- Clamps a thin reversible blade in a slot of a planer's drum, which turns at 15,400 rpm. Two per drum, 60,000 a year.
- Datum: the drum's axis, z outward along the slot, y across it. The drum is 109 mm long and 51.2 mm across.
- Slot: floor at z = 10; back wall at y = 9.6, parallel to z; front wall at y = -7.5 at the floor, leaning 8 degrees toward the back wall as it goes outward.
- Blade: 110 x 5.5 x 1.1 mm, flat on the back wall, its edge at z = 25.26. A groove 1 mm wide and 0.4 mm deep runs along the middle of its exposed face.
- Clamped and released with a spanner from outside. The blade then slides out endways.
- Blade height is adjustable, and stays set when the blade is changed.
- Nothing may fly out, even if the clamping slackens. The two bars of a drum must balance.

At this speed a bar of about 0.1 kg with its screws, 17 mm from the axis, pulls outward with 0.1 x 0.017 x 1,617² = 4.4 kN. The slot's taper should carry that, so the bar's front leans by the same 8 degrees and the bar can only wedge tighter, as long as its bolt heads reach the front wall. I cut it from C45 steel, mill, tap and blacken it.

Three threaded holes, 39 mm apart, take M5x10 bolts whose heads are backed out against the front wall. A counterbore 2.2 mm deep leaves 5.2 mm of each shank free to spring as it is squeezed, which keeps the preload, and 4.8 mm in the thread.

Bare, these bolts could be run in too far. The slot's mouth is 15.0 mm wide and a bolt only 13.5 mm long over its head, so if bare bolts are left run in by about two turns, the bar and blade fly out when the drum starts. Each bolt therefore has a steel sleeve under its head, 2.7 mm long, 8 mm across and 5.3 mm in the bore. The gap there is 3 mm with the blade clamped, so the bolt can be run in by only 0.3 mm, under half a turn: enough to free the blade. If it is left so, the bar rises by 0.3 / sin 8° = 2.2 mm and wedges, with the blade squeezed behind it. Longer bolts won't do instead: the ends of M5x12 would meet the back wall, push the bar off the blade and let the blade fly out. The sleeves are turned pieces of their own, 180,000 a year, and go on the bolts before these are screwed into the bar. No bar may go into a drum without its three.

A key 0.9 mm wide and 0.3 mm high lies in the blade's groove and sets its height. A heel at the bottom rests on the back wall, so the bar doesn't tilt. Two M3 holes near the ends, right through the bar, take height screws that stand on the slot's floor and stay set when the bolts are slackened. The bars are paired within 0.1 g.

The model, in OpenSCAD:

```openscad
// Clamp bar. Its bolts are backed out against the slot's front wall, and squeeze the blade behind it. The two bars of a drum are paired by weight, within 0.1 g.

$fn = 96;

CIRCLE_D = 53.3;
DRUM_L = 109;
KNIFE_H = 5.5;
KNIFE_T = 1.1;
KNIFE_GROOVE = 1;
KNIFE_Y = 8.5;
EDGE_Z = sqrt(pow(CIRCLE_D / 2, 2) - pow(KNIFE_Y, 2));
SLOT_Y = KNIFE_Y + KNIFE_T;
WEDGE = 8;
BAR_Y = 1;
BAR_TOP = 24;
BAR_LOW = 11;
BOLT_Z = 17.5;
BOLT_PITCH = 39;
JACK_X = 47;
JACK_Y = 4.5;
BOLT_SINK_D = 5.5;
BOLT_SINK = 2.2;
// the bar's key lies in the blade's groove, its heel on the slot's wall
KEY_Z = EDGE_Z - KNIFE_H / 2;
KEY_W = KNIFE_GROOVE - 0.1;
KEY_H = 0.3;
HEEL_Z = BAR_LOW + 2;
BOLT_Y = BAR_Y - (BAR_TOP - BOLT_Z) * tan(WEDGE);

BAR = [
    [BAR_Y, BAR_TOP],
    [BAR_Y - (BAR_TOP - BAR_LOW) * tan(WEDGE), BAR_LOW],
    [SLOT_Y, BAR_LOW],
    [SLOT_Y, HEEL_Z],
    [KNIFE_Y, HEEL_Z],
    [KNIFE_Y, KEY_Z - KEY_W / 2],
    [KNIFE_Y + KEY_H, KEY_Z - KEY_W / 2],
    [KNIFE_Y + KEY_H, KEY_Z + KEY_W / 2],
    [KNIFE_Y, KEY_Z + KEY_W / 2],
    [KNIFE_Y, BAR_TOP],
];
BOLT_XS = [-BOLT_PITCH, 0, BOLT_PITCH];  // each bolt has a loose sleeve under its head, 2.7 long, so that it can't be run in too far

eps = 0.01;

// z points out of the bar's front
module bolt_place() {
    translate([0, BOLT_Y, BOLT_Z])
        rotate([90 - WEDGE, 0, 0])
            children();
}

module bar() {
    rotate([90, 0, 90])
        linear_extrude(DRUM_L, center = true)
            polygon(BAR);
}

module bolt_holes() {
    bolt_place()
        for (x = BOLT_XS)
            translate([x, 0, -10])
                cylinder(d = 5, h = 10 + eps);
}

module bolt_sinks() {
    bolt_place()
        for (x = BOLT_XS)
            translate([x, 0, -BOLT_SINK])
                cylinder(d = BOLT_SINK_D, h = BOLT_SINK + 2 * eps);
}

module jack_holes() {
    for (x = [-JACK_X, JACK_X])
        translate([x, JACK_Y, BAR_LOW - eps])
            cylinder(d = 3, h = BAR_TOP - BAR_LOW + 2 * eps);
}

difference() {
    bar();
    bolt_holes();
    bolt_sinks();
    jack_holes();
}
```
